A flipper of a tracked robot is built from two parallel side plates with a chain running between them. One cross-member near the root ties the plates together.

Given, with the flipper's root axis as datum:
- plates 8 mm thick, inner faces 51 mm apart
- in each plate, three holes for countersunk M5 screws, 146 mm from the axis: one on the centre line and one 41 mm to each side
- the root chain wheel reaches out to 113 mm; the next cross-member begins at 226 mm
- the plates are 114 mm high here, and the member mustn't show beyond them

Only the outer plate is driven. At the worst tip load this member passes about 0.4 kN to the inner plate, parallel to the plates and square to the flipper's length. It works in mud and water. Eight a year.

The load acts along the row of screws, so the member is a flat bar standing on edge in that direction: 94 mm high, 51 mm across and 10 mm thick. Three separate round posts would each bend on their own; one bar works as a frame.

At each plate the load makes 0.4 kN x 25.5 mm = 10 N m. The outer screws are 82 mm apart, so they see only about 125 N each from it.

That leaves metal to spare. Two windows go right through, leaving 7 mm along each plate, a 14 mm bridge in the middle and 13 mm at the ends. The bridges stand where the screws are, with room for M5 threads 13.5 mm deep from both sides.

It is milled from 6061 flat bar, and the edge threads are tapped in a jig so that they match the plates.

The model, in CadQuery:

```python
"""Root spacer. Its origin is its own middle, 146 mm from the flipper's root axis; x runs from plate to plate, y along the row of screws and z along the flipper."""

import cadquery as cq

THREAD_PITCH = {2: 0.4, 2.5: 0.45, 3: 0.5, 4: 0.7, 5: 0.8, 6: 1}
PLATE_T, INNER_PLATE_Z, OUTER_PLATE_Z = 8, 285, 344
SPACERS = {"Root spacer": (146, 41), "Tip spacer": (231, 36)}  # along the flipper, pitch of the three screws
SPACER_T = 10


def tapped(x, size, depth):
    """The tool for a tapped hole that runs along -X from x, with its drilled end."""
    r, core = size / 2, (size - THREAD_PITCH[size]) / 2
    drilled = depth + 2 * THREAD_PITCH[size]
    return (
        cq.Workplane("XY")
        .polyline([
            (x, 0),
            (x, r),
            (x - depth, r),
            (x - depth, core),
            (x - drilled, core),
            (x - drilled - 0.6 * core, 0),
        ])
        .close()
        .revolve(360, (0, 0), (1, 0))
    )


PLATES_HALF = (OUTER_PLATE_Z - INNER_PLATE_Z - PLATE_T) / 2
pitch = SPACERS["Root spacer"][1]

half = PLATES_HALF
pockets = (
    cq.Workplane("XY")
    .pushPoints([(0, -pitch / 2), (0, pitch / 2)])
    .box(2 * (half - 7), pitch - 14, SPACER_T)
    .edges("|Z")
    .fillet(6)
)
spacer = cq.Workplane("XY").box(2 * half, 2 * (pitch + 6), SPACER_T).cut(pockets)

hole = tapped(half, 5, 13.5)
for tool in (hole, hole.mirror("YZ")):
    for k in (-1, 0, 1):
        spacer = spacer.cut(tool.translate((0, k * pitch, 0)))

result = spacer
```
